- Job: hold a side sheet to the sloping control panel of an outdoor robot.
- Datum: the panel's front edge, on its outer face. The panel is 3 mm steel sheet and runs 191 mm back from there.
- The side sheet stands square to the panel, just outside its side edge. It has two 5.5 mm holes, 38 and 156 mm from the front edge and 17 mm below the panel's outer face.
- M5 screws come from outside. Nobody can reach behind once the console is closed.
- The side sheets carry the whole console, 5.5 kg. A 3 g jolt puts about 80 N on each side.
- Spray and mud outside, damp air inside.
- 120 a year.

The screws need a fixed thread behind the side sheet, and the panel's 3 mm edge is too thin to hold one. I weld a flat strip under that edge: S235, 3 mm like the panel, laser-cut and coated together with it.

It is 142 mm long, so each hole has 12 mm to its end. Its 23 mm depth starts at the panel's underside. The hole centres then lie 14 mm below the panel, which keeps the nuts away from the weld, and 9 mm above the free edge.

The holes are 6.4 mm, for pressed-in M5 nuts that stay put when the screws are driven from outside. At 80 N strength decides nothing; the nuts and the weld set the size.

The model, in CadQuery:

```python
"""Console tab. Welded under the panel's edge for the cheek's screws; x runs up the panel to its front edge."""

import cadquery as cq

COVER_T = 3
CHEEK_SCREWS, CHEEK_DROP, CHEEK_TAB = (38, 156), 17, 26

CLINCH = {3: (4.2, 6.3, 1.5), 4: (5.4, 7.9, 2), 5: (6.4, 8.7, 2), 6: (8.7, 11, 4)}  # shank, body, height

tab = (
    cq.Workplane("XY")
    .moveTo(-CHEEK_SCREWS[1] - 12, -CHEEK_TAB)
    .lineTo(12 - CHEEK_SCREWS[0], -CHEEK_TAB)
    .lineTo(12 - CHEEK_SCREWS[0], -COVER_T)
    .lineTo(-CHEEK_SCREWS[1] - 12, -COVER_T)
    .close()
    .pushPoints([(-down, -CHEEK_DROP) for down in CHEEK_SCREWS])
    .circle(CLINCH[5][0] / 2)
    .extrude(COVER_T)
)

result = tab
```
